A circuit breaker is held on a 35 mm rail by a fixed hook at one end and this part at the other; a thumb on the end face must release it without a tool. From the centre of the rail's front face, x runs rearwards, y lengthwise and z across from mid-width. The near lip ends at y = −17.5 and is 1 thick behind x = 0. The case gives a track to z ±5.9, x 0 to 3.8, with side grooves to z ±7.5 at x 0 to 1.7, y −32 to −19.2. On the end face, grooves to z ±7.5 run at y −43.8 to −42.6, x −42.5 to −23.8. Between them the case has a corner of radius 9, from x = 0 to y = −44.2. A 2.8 mm spring at x = 2.3 pushes from a wall at y = −41.5 with about 3 N. A 7 × 7 conductor mouth at x −18 to −11 must stay open. Yearly need: 2,000,000.

The thumb moves along x and the catch along y, so something must pull round the corner. One moulding in flame-retardant polyamide does it: grip, two flexible straps and catch.

The straps are drawn 0.7 thick at mid-width; the draft leaves 0.63 to 0.60 where they stand, at z 4 to 5.8. Bent to a mean radius of 9.35 they strain at most 0.315 / 9.35 = 3.4%, which polyamide takes; at 1 mm it would be over 5%. They stand 8 apart, so the conductor passes between them.

The catch reaches to y = −16.1, 1.4 behind the lip, with a ramp that rides over the rail when the breaker is pressed on. Its tongues are 10.8 long in a 12.8 groove, which gives 2 of travel and stops it both ways. Tongues on the grip hold it against the case. A 1.9 mm peg centres the spring, and rows of small studs give the thumb a hold.

The part in CadQuery (millimetres):

```python
"""Rail slide. A thumb slides the grip towards the front; two thin straps flex round the corner and draw the catch back."""

import math

import cadquery as cq

WIDTH = 18
END = 45
WALL, RIB, DRAFT, PLAY = 1.5, 1.4, 0.5, 0.2
MID = WIDTH / 2
SEAT, HOOK, LIP_SLOT = 17.7, 16.1, 1.3  # rail EN 60715 TH35
NEAR_WALL = -42.6
TRACK_X = 3.8
SLIDE_H, RELEASE, CATCH_END, GRIP, GRIP_Y = 11.6, 2, -33, (-43, -24), -44.4
STRAP_T, STRAP_R, STRAP_GAP = 0.7, 9, 8
GUIDE_X, GUIDE_Y, GRIP_GUIDE = 1.5, (-30, -19.2), -43.6  # tongues of catch and grip, which run in grooves of both shells
SLIDE_SPRING_X = 2.3


def outline(*points):
    """A closed outline through these corners."""
    return cq.Workplane("XY").polyline(points).close()


def pad(x0, x1, y0, y1):
    return cq.Workplane("XY").center((x0 + x1) / 2, (y0 + y1) / 2).rect(x1 - x0, y1 - y0)


def prism(face, height):
    """An outline extruded from the middle plane, narrowing by the draft."""
    return face.extrude(height, taper=DRAFT)


def slide_window():
    """The room between the two straps of the rail slide, through which the conductor passes."""
    return (
        cq.Workplane("ZX", origin=(-8, -48, 0))
        .rect(STRAP_GAP, 28)
        .extrude(CATCH_END + 48, taper=DRAFT)
    )


inner, outer, (tip, end) = NEAR_WALL - 0.05, TRACK_X - PLAY, GRIP

# grip: plate, front lip and heel, which overlap
plate = pad(tip, end, GRIP_Y, inner)
lip = outline((tip, -END - 1), (tip + RIB, -END - 1), (tip + 2.3, GRIP_Y + 0.8), (tip, GRIP_Y + 0.8))
heel = outline((end - 2, -END), (end, -END), (end, GRIP_Y + 0.6), (end - 2.4, GRIP_Y + 0.6))

# catch for the rail
seat = pad(PLAY, 2, CATCH_END, -SEAT)
hook = outline((LIP_SLOT, CATCH_END), (outer, CATCH_END), (outer, -SEAT - 0.1), (LIP_SLOT + 0.5, -HOOK), (LIP_SLOT, -HOOK))

# strap, with its ends sunk 1 mm into grip and catch
bend_x, bend_y = PLAY - STRAP_R, STRAP_T + STRAP_R - END
strap = (
    cq.Workplane("XY")
    .moveTo(end - 1, -END)
    .lineTo(bend_x, -END)
    .tangentArcPoint((PLAY + STRAP_T, bend_y), relative=False)
    .lineTo(PLAY + STRAP_T, CATCH_END + 1)
    .lineTo(PLAY, CATCH_END + 1)
    .lineTo(PLAY, bend_y)
    .tangentArcPoint((bend_x, STRAP_T - END), relative=False)
    .lineTo(end - 1, STRAP_T - END)
    .close()
)

# toe, 1 mm thick, bent to a middle radius of 1 mm
slope = math.atan2(35.8 - 34.7, outer - 0.5 - 0.7)
nx, ny = math.sin(slope), math.cos(slope)
toe_x, toe_y = outer - 1.5, -35.8 - math.tan((math.pi / 2 - slope) / 2)
toe = (
    cq.Workplane("XY")
    .moveTo(0.7 - 0.5 * nx, -34.7 - 0.5 * ny)
    .lineTo(toe_x + 0.5 * nx, toe_y + 0.5 * ny)
    .tangentArcPoint((outer - 1, toe_y), relative=False)
    .lineTo(outer - 1, -39)
    .lineTo(outer, -39)
    .lineTo(outer, toe_y)
    .tangentArcPoint((toe_x + 1.5 * nx, toe_y + 1.5 * ny), relative=False)
    .lineTo(0.7 + 0.5 * nx, -34.7 + 0.5 * ny)
    .close()
)

part = prism(plate, SLIDE_H / 2)
for face in (lip, heel, strap, seat, hook, toe):
    part = part.union(prism(face, SLIDE_H / 2))
for tongue in (pad(PLAY, GUIDE_X, *GUIDE_Y), pad(tip + RELEASE + 1, end, GRIP_GUIDE, inner)):
    part = part.union(prism(tongue, MID - WALL - PLAY))
part = part.mirror("XY", union=True)

part = part.cut(slide_window())

spring_seat = (
    cq.Workplane("XZ", origin=(SLIDE_SPRING_X, CATCH_END + 0.5, 0))
    .circle(1.9 / 2)
    .extrude(3, taper=DRAFT)
)
studs = (
    cq.Workplane("XZ", origin=(-35.5, GRIP_Y + 0.2, 0))
    .rarray(2.2, 2.6, 4, 3)
    .circle(0.65)
    .extrude(0.9, taper=10)
)
pockets = (
    cq.Workplane("YZ", origin=(outer, -25.7, 0))
    .rarray(4.4, 1, 3, 1)
    .rect(3.4, 9)
    .extrude(-2)
    .edges("|X")
    .fillet(1)
)

result = part.union(spring_seat).union(studs).cut(pockets)
```
